The sweeping roller of a robot vacuum cleaner turns under an arched hood that floats on the floor. This part closes the hood's idle end and carries that end's pivot. Take the roller's axis as datum, y forward, z up. The hood is an arch of 19.5 inner radius with a 1.8 wall, open at z −10.5. Its pivot cradle, a slot 4.3 wide in a wall 2.7 thick, lies just inboard of the hood's end at (41.5, 16). The slot is open above; beyond its wall, from 4.3 inboard of the hood's end, a screw's 9 mm washer head overhangs the pivot's line at z 18.3. The roller's bearing block, 10 wide, comes in from below to z 5. The robot's floor lies at z −5 and begins 7 mm outboard of the hood's end near y −23.5; it must stop the roller from sinking more than 1 mm. The roller's drag reaches 8 N. One per robot, 100,000 a year, in dust and hair.

Hood end, pivot and down-stop need fixed places relative to each other, so they are one PC-ABS moulding, which can be welded to a hood of the same plastic.

The plate is 1.8 thick and repeats the hood's arch. A lip 2 deep enters the hood with 0.1 of play and centres it for the weld. An arm runs up to the pivot, where a 4 mm stud points inboard through the cradle. It is 5.6 long, so its last 1.3 lies under the screw's head, which keeps it from lifting out. With all 8 N at the cradle's far side, 2.7 out, the root sees 8 × 2.7/6.3 = 3.4 MPa. The drag also lifts the stud against the screw's head; even 8 N at the tip makes only 8 × 5.6/6.3 = 7.1 MPa, and PC-ABS yields near 50.

At the back, a 4 mm peg reaches 10 outboard and so lies over 3 mm of floor. Its underside is 1.6 above the floor; 65 behind the pivot, that allows the roller 1.6 × 41.5/65 = 1.0 mm.

The slot for the bearing block is 10.2 wide and open below, so the roller comes out for cleaning while the plate stays.

The part in FreeCAD (millimetres):

```python
"""Idle plate. x points forward, y up, and z inboard from the hood's end; the roller's axis lies at (-24, 18).

It is drawn with z pointing outboard, and mirrored at the end.
"""

import math
import FreeCAD as App
import Part
from FreeCAD import Vector


def polar(radius, angle, centre=(0, 0)):
    return Vector(centre[0] + radius * math.cos(math.radians(angle)), centre[1] + radius * math.sin(math.radians(angle)), 0)


def heading(a, b):
    return math.degrees(math.atan2(b[1] - a[1], b[0] - a[0]))


DRAFT = 1
ROLLER = (-24, 18)
HOOD_R = 19.5
HOOD_T = 1.8
HOOD_Z = 7.5
TRAY_PIVOT = (17.5, 34)
TRAY_REST = (-47.5, 16.6)
STUD_D = 4
STUD_L = 5.6


def band(*circles):
    """The outline of a band drawn tight round circles (centre, radius), given anticlockwise."""
    pairs = list(zip(circles, circles[1:] + circles[:1]))
    normals = [heading(a, b) - math.degrees(math.acos((r - s) / math.dist(a, b))) for (a, r), (b, s) in pairs]
    edges = []
    for ((a, r), (b, s)), before, after in zip(pairs, normals[-1:] + normals, normals):
        middle = before + (after - before) % 360 / 2
        edges.append(Part.Arc(polar(r, before, a), polar(r, middle, a), polar(r, after, a)).toShape())
        edges.append(Part.makeLine(polar(r, after, a), polar(s, after, b)))
    return Part.Face(Part.Wire(edges))


def prism(face, z0, z1):
    """Extrudes a face from z0 up or down to z1."""
    return face.translated(Vector(0, 0, z0)).extrude(Vector(0, 0, z1 - z0))


def post(point, diameter, z0, z1, draft=DRAFT):
    """A round post from z0 to z1, of that diameter at z1."""
    height = abs(z1 - z0)
    root = diameter / 2 + height * math.tan(math.radians(draft))
    return Part.makeCone(root, diameter / 2, height, Vector(point[0], point[1], z0), Vector(0, 0, 1 if z1 > z0 else -1))


def arch(radius, foot=HOOD_Z):
    """The hood's section: half a circle on flaring legs."""
    front, back = polar(radius, DRAFT, ROLLER), polar(radius, 180 - DRAFT, ROLLER)
    flare = (front.y - foot) * math.tan(math.radians(DRAFT))
    top = Part.Arc(front, polar(radius, 90, ROLLER), back).toShape()
    legs = Part.makePolygon([back, Vector(back.x - flare, foot, 0), Vector(front.x + flare, foot, 0), front])
    return Part.Face(Part.Wire([top] + legs.Edges))


def end_plate():
    """The plate, its arm with the pivot's stud, a lip that enters the hood, and a peg that meets the robot's floor when the roller sinks."""
    plate = prism(arch(HOOD_R + HOOD_T), 0, HOOD_T)
    arm = prism(band((TRAY_PIVOT, 4), ((-9, 30), 4), ((-7, 19), 4)), 0, HOOD_T)
    rest = prism(band((TRAY_REST, 3.4), ((-40, TRAY_REST[1]), 5)), 0, HOOD_T)
    lip = prism(arch(HOOD_R - 0.1, HOOD_Z + 1), 0, -2).cut(prism(arch(HOOD_R - 1.4), 0, -2))
    peg = post(TRAY_REST, 4, HOOD_T, 10, 0.5)
    stud = post(TRAY_PIVOT, STUD_D, 0, -STUD_L, 0.5)
    return plate.multiFuse([arm, rest, lip, peg, stud]).removeSplitter()


def block_plan(grow=0):
    left, right = ROLLER[0] - 5 - grow, ROLLER[0] + 5 + grow
    top = ROLLER[1] + 5 + grow
    r = 3
    a, b = (right - r, top - r), (left + r, top - r)
    sides = Part.makePolygon([polar(r, 180, b), Vector(left, HOOD_Z, 0), Vector(right, HOOD_Z, 0), polar(r, 0, a)])
    return Part.Face(Part.Wire(sides.Edges + [
        Part.Arc(polar(r, 0, a), polar(r, 45, a), polar(r, 90, a)).toShape(),
        Part.makeLine(polar(r, 90, a), polar(r, 90, b)),
        Part.Arc(polar(r, 90, b), polar(r, 135, b), polar(r, 180, b)).toShape(),
    ]))


part = end_plate().cut(prism(block_plan(0.1), 0, HOOD_T)).removeSplitter()

result = part.mirror(Vector(0, 0, 0), Vector(0, 0, 1))
Part.show(result)
```
